Design the contact pieces of a three-part commutator turning at 6,000 rpm. They lie round a plastic sleeve 3.8 mm in diameter, which has a 6 mm flange. The flange's face has three notches 1.3 mm wide and 0.35 mm deep, 120 degrees apart, and the sleeve runs 4.8 mm on from their floors. Starting at the flange, a ring varistor (8 mm outside, 5.4 mm bore, 0.8 mm thick) is soldered to all three pieces, then a clamp ring 0.8 mm wide holds them down. Beyond it runs a carbon 1.8 mm wide, and the rotor floats 0.25 mm either way. Two coil ends are soldered to each piece, outside the varistor. Current reaches 1.2 A at stall. With three in a motor, that makes 600,000 a year.

Copper carries the current, takes solder and wears well against carbon, so each piece is blanked from 0.35 mm strip and pressed to shape.

The curved part spans 102 degrees. Three of them leave gaps of 18 degrees, 0.7 mm at the surface, which dust doesn't bridge easily.

At the flange end a tang 1 mm wide turns outward. It lies in the flange's notch with 0.15 mm each side, which fixes the piece's angle. It reaches 5.2 mm radius, 1.2 mm beyond the varistor, so the coil ends have their own place for solder. The inside bend radius equals the thickness, so the copper doesn't crack.

Length is 4.6 mm, just inside the sleeve's end. Taking off the tang's 0.35 mm, the varistor and the clamp ring leaves 2.65 mm of track. The carbon sweeps 1.8 + 0.5 = 2.3 mm, so it stays clear of the ring.

CAD program (FreeCAD, mm):

```python
"""Segment."""

import FreeCAD as App
import Part
from FreeCAD import Vector
from math import sqrt

SLEEVE_D = 3.8
SEGMENT_T, SEGMENT_L, SEGMENT_ARC, TANG_W, TANG_R, TANG_BEND = 0.35, 4.6, 102, 1, 5.2, 0.35

inner = SLEEVE_D / 2
outer = inner + SEGMENT_T
bend = TANG_BEND + SEGMENT_T
bend_x = inner + bend


def bend_point(radius):
    """Middle of the bend's arc of the given radius."""
    return Vector(bend_x - radius / sqrt(2), 0, bend - radius / sqrt(2))


# wall and flange in section, on the XZ plane
p1 = Vector(inner, 0, bend)
p2 = Vector(inner, 0, SEGMENT_L)
p3 = Vector(outer, 0, SEGMENT_L)
p4 = Vector(outer, 0, bend)
p5 = Vector(bend_x, 0, SEGMENT_T)
p6 = Vector(TANG_R, 0, SEGMENT_T)
p7 = Vector(TANG_R, 0, 0)
p8 = Vector(bend_x, 0, 0)
section = Part.Face(Part.Wire([
    Part.makeLine(p1, p2),
    Part.makeLine(p2, p3),
    Part.makeLine(p3, p4),
    Part.Arc(p4, bend_point(TANG_BEND), p5).toShape(),
    Part.makeLine(p5, p6),
    Part.makeLine(p6, p7),
    Part.makeLine(p7, p8),
    Part.Arc(p8, bend_point(bend), p1).toShape(),
]))
section.rotate(Vector(0, 0, 0), Vector(0, 0, 1), -SEGMENT_ARC / 2)
segment = section.revolve(Vector(0, 0, 0), Vector(0, 0, 1), SEGMENT_ARC)

for y in (TANG_W / 2, -TANG_W / 2 - 2 * TANG_R):  # the flange is cut back to a tang
    segment = segment.cut(Part.makeBox(2 * TANG_R, 2 * TANG_R, bend, Vector(-TANG_R, y, 0)))

result = segment.removeSplitter()
Part.show(result)
```
